- 150 a year of the lifting front cover of a bench analyser.
- Origin on the bench under the middle of the front; x right, y back, z up. Nothing may stand outside y 0, x ±225 or z 425.
- Fixed cover: same plan, 450 wide with front corners cut by 45 x 45; its edges are at z 171 and y 101.
- Two hinges sit on top, with M5 screws from below at x ±147 and ±175, y 84. The axis is at y 100, z 433; it opens 90°.
- The same screws clamp a zinc-plated steel bar, 3 mm thick, under the top from y 75 to 97. It carries two gas springs that help to lift. The analyser runs on 230 V, so the hood must be earthed: the lead's ring sits between the bar and the screw head at x -147.
- A bent window pane is bonded inside, from x -173 round the right side to y 90, z 189 to 322. It needs a 10 mm lap above, below and at its rear end.
- A switch magnet faces back at y 99: M3 screws at x 206, z 210 and 232.
- Fingers lift it at both sides with up to 30 N. Guard plates stand 8 mm inside there, y 42 to 135, up to z 198.

Light enough to lift and stiff enough to pull on: 1.5 mm DC01 steel, laser cut, folded and powder coated. Front, slanted corners and cheeks drop to z 173, leaving 2 mm to the fixed cover. A sloping brow joins the front to the top. Its two corners stay open in the folding, and small plates are welded in.

The window opening runs from z 199 to 312 and ends at y 80 on the right cheek, which gives the pane its 10 mm lap. Its left end is slanted. A 0.5 mm seam in the right cheek is welded after bending.

Each cheek has a finger notch, y 50 to 74 and 11 mm high, so the guard plate inside covers it fully. A 28 mm flange on the right rear edge carries the magnet. Hinge holes are 5.5 mm for M5. Powder coated all over, the hood would not be reliably earthed: the coat insulates it from the bar, and the screws pass through with clearance. So the underside of the top is masked before coating, from y 74 to 98 along the whole bar, and bare steel meets the bar. A smear of petroleum jelly at assembly keeps rust off that steel and off the 1 mm left bare in front of the bar and behind it. Edges are broken by 0.3 mm, because hands hold them.

CAD program (FreeCAD, mm):

```python
"""Hood."""

import math
import FreeCAD as App
import Part
from FreeCAD import Vector

HALF, CHAMFER, DEPTH = 225, 45, 360
FRONT = HALF - CHAMFER
SEAM_Z, BROW_Z, TOP_Z = 172, 359, 425
SETBACK, GAP = 45, 1  # of the sloping brow; half the gap round the hood
SKIN, PLATE = 1.5, 3  # steel covers, aluminium chassis
EDGE_BREAK = 0.3  # brushed onto the cut edges of the large outer panels
INNER = HALF - SKIN
WINDOW_Z, WINDOW_X, WINDOW_R = (199, 312), (-173, -127), (24, 20)  # foot and head; the slanted end's corners, upper and lower
WINDOW_Y = 80
HINGE_X = 161
HINGE_Y = 100
GRIP_Y = (50, 74)
GRIP_Z = 184
GUARD_X = INNER - 8
REED = (26, 36, 13)
REED_Z = 221
X, Y, Z = Vector(1, 0, 0), Vector(0, 1, 0), Vector(0, 0, 1)
SIDES = (-1, 1)


def rect(x0, x1, y0, y1, r=0):
    return [(x0, y0, r), (x1, y0, r), (x1, y1, r), (x0, y1, r)]


def polygon(corners):
    points = [Vector(p) for p in corners]
    return Part.makePolygon(points + points[:1])


def pad(outline, z0, z1, turn):
    """Extrudes an outline of corners (x, y) or (x, y, radius) from z0 to z1, and turns it into place."""
    solid = Part.Face(polygon([(*p[:2], z0) for p in outline])).extrude(Z * (z1 - z0))
    for x, y, r in [p for p in outline if p[2:] and p[2]]:
        middle = Vector(x, y, (z0 + z1) / 2)
        solid = solid.makeFillet(r, [e for e in solid.Edges if e.CenterOfMass.isEqual(middle, 1e-5)])
    solid.Placement = App.Placement(Vector(), turn)
    return solid


def folded(t, walls, beside):
    """Sheet metal from the outer corners of its walls. Each wall is bent from the first earlier one that it meets; other meeting edges, and those of the walls beside it, are left as vees for welding."""
    outer = 2 * t
    corners = [[Vector(p) for p in w] for w in (*walls, *beside)]
    whole = [Part.Face(polygon(c)) for c in corners]
    middle = sum((f.CenterOfMass for f in whole), Vector()) * (1 / len(whole))
    out = []
    for f in whole:
        n = f.normalAt(0, 0)
        out.append(n * math.copysign(1, n.dot(f.CenterOfMass - middle)))
    faces, bends = list(whole), {}
    for b in range(len(whole)):
        for a in range(min(b, len(walls))):
            for start, end in zip(corners[b], corners[b][1:] + corners[b][:1]):
                probes = [Part.Vertex(start + (end - start) * k) for k in (0.4, 0.6)]
                if sum(whole[a].distToShape(v)[0] for v in probes) > 1e-6:
                    continue
                bent, angle = b < len(walls) and b not in bends, out[a].getAngle(out[b])
                back = (outer if bent else t) * math.tan(angle / 2) + (0 if bent else 0.05)
                way = out[a].cross(out[b]).normalize()
                steps = out[a].cross(way) * back, way.cross(out[b]) * back
                along = (end - start).normalize() * outer
                p, q = start - along, end + along
                for k, step in zip((a, b), steps):
                    strip = Part.Face(polygon([p, q, q + step, p + step]))
                    faces[k] = max(faces[k].cut(strip).Faces, key=lambda f: f.Area)
                if bent:
                    bends[b] = a, p + steps[0] - out[a] * outer, way, math.degrees(angle)
    solids = [f.extrude(n * -t) for f, n in zip(faces[:len(walls)], out)]
    for b, (a, base, way, angle) in bends.items():
        spans = []
        for k in (a, b):
            offsets = [v.Point - base for v in faces[k].Vertexes]
            spans.append([d.dot(way) for d in offsets if (d - out[k] * outer).cross(way).Length < 1e-4])
        p = base + way * max(map(min, spans))
        q = base + way * min(map(max, spans))
        far, near = out[a] * outer, out[a] * (outer - t)
        solids.append(Part.Face(polygon([p + far, q + far, q + near, p + near])).revolve(base, way, angle))
    return solids[0].multiFuse(solids[1:], 1e-5).removeSplitter()


def break_edges(solid, t, size):
    """Breaks the cut edges on both sides of a housing panel. Bend reliefs, screw holes and weld seams stay square."""
    cut = []
    for e in solid.Edges:
        middle = e.valueAt((e.FirstParameter + e.LastParameter) / 2)
        n = [f.normalAt(*f.Surface.parameter(middle)) for f in solid.ancestorsOfType(e, Part.Face)]
        if abs(n[0].dot(n[-1])) > 0.01 or round(e.Length / t, 3) in (1, 2):
            continue
        if e.isClosed() and e.Curve.Radius < 5:
            continue
        if all(seam.distToShape(Part.Vertex(middle))[0] > 3 * SKIN for seam in WELD_SEAMS):
            cut.append(e)
    return solid.makeChamfer(size, cut)


def upright(a, b, z0, z1):
    return [(*a, z0), (*b, z0), (*b, z1), (*a, z1)]


def level(outline, z):
    return [(*p[:2], z) for p in outline]


def mirrored(outline):
    """An outline's right half, and its left half after it."""
    return outline + [(-x, *rest) for x, *rest in outline[::-1]]


ALONG_Y = App.Rotation(X, 90)  # x and z, toward the front
ALONG_X = App.Rotation(Vector(1, 1, 1), 120)  # y and z, toward the right
MAGNET = Vector(GUARD_X - PLATE - REED[2] / 2, HINGE_Y - GAP, REED_Z)
BROW_CORNERS = [[(s * FRONT, 0, BROW_Z), (s * HALF, CHAMFER, BROW_Z), (s * HALF, CHAMFER + SETBACK, TOP_Z), (s * FRONT, SETBACK, TOP_Z)] for s in SIDES]
HOOD_WALLS = [
    upright((-FRONT, 0), (FRONT, 0), SEAM_Z + GAP, BROW_Z),
    *[upright((s * FRONT, 0), (s * HALF, CHAMFER), SEAM_Z + GAP, BROW_Z) for s in SIDES],
    mirrored([(FRONT, 0, BROW_Z), (FRONT, SETBACK, TOP_Z)]),
    level(mirrored([(FRONT, SETBACK), (HALF, CHAMFER + SETBACK), (HALF, HINGE_Y - GAP)]), TOP_Z),
    *[[(s * HALF, y, z) for y, z in ((CHAMFER, SEAM_Z + GAP), (HINGE_Y - GAP, SEAM_Z + GAP), (HINGE_Y - GAP, TOP_Z), (CHAMFER + SETBACK, TOP_Z), (CHAMFER, BROW_Z))] for s in SIDES],
    upright((HALF, HINGE_Y - GAP), (HALF - 28, HINGE_Y - GAP), REED_Z - 20, REED_Z + 20),  # carries the switch's magnet
]
CHEEK_SEAM_Y = GRIP_Y[0] + 5
WELD_SEAMS = [
    *[polygon(c) for c in BROW_CORNERS],
    *[Part.makeLine(Vector(s * HALF, CHAMFER + SETBACK, TOP_Z), Vector(s * HALF, DEPTH, TOP_Z)) for s in SIDES],
    Part.makeLine(Vector(HALF, CHEEK_SEAM_Y, GRIP_Z), Vector(HALF, CHEEK_SEAM_Y, WINDOW_Z[0])),
]

(low, high), (upper, lower) = WINDOW_Z, WINDOW_X
hood = folded(SKIN, HOOD_WALLS, BROW_CORNERS)
cutters = [
    pad([(upper, high, WINDOW_R[0]), (lower, low, WINDOW_R[1]), (HALF, low), (HALF, high)], -CHAMFER - 5, 0, ALONG_Y),
    pad([(CHAMFER, low), (WINDOW_Y, low, 15), (WINDOW_Y, high, 15), (CHAMFER, high)], FRONT, HALF, ALONG_X),
    pad(rect(*GRIP_Y, SEAM_Z - 5, GRIP_Z, 3), -HALF, HALF, ALONG_X),  # finger notches
    pad(rect(CHEEK_SEAM_Y, CHEEK_SEAM_Y + 0.5, SEAM_Z, low), FRONT, HALF, ALONG_X),  # a seam, welded after bending
]
for s in SIDES:
    for x in (-14, 14):
        cutters.append(Part.makeCylinder(5.5 / 2, 10, Vector(s * HINGE_X + x, HINGE_Y - 16, TOP_Z - SKIN - PLATE)))
    cutters.append(Part.makeCylinder(3.4 / 2, 10, MAGNET + Vector(0, -5, s * 11), Y))
for cutter in cutters:
    hood = hood.cut(cutter).removeSplitter()

# Before powder coating, the underside of the top is masked from y 74 to 98 along the whole bar, which earths the hood there
result = break_edges(hood.Solids[0], SKIN, EDGE_BREAK)
Part.show(result)
```
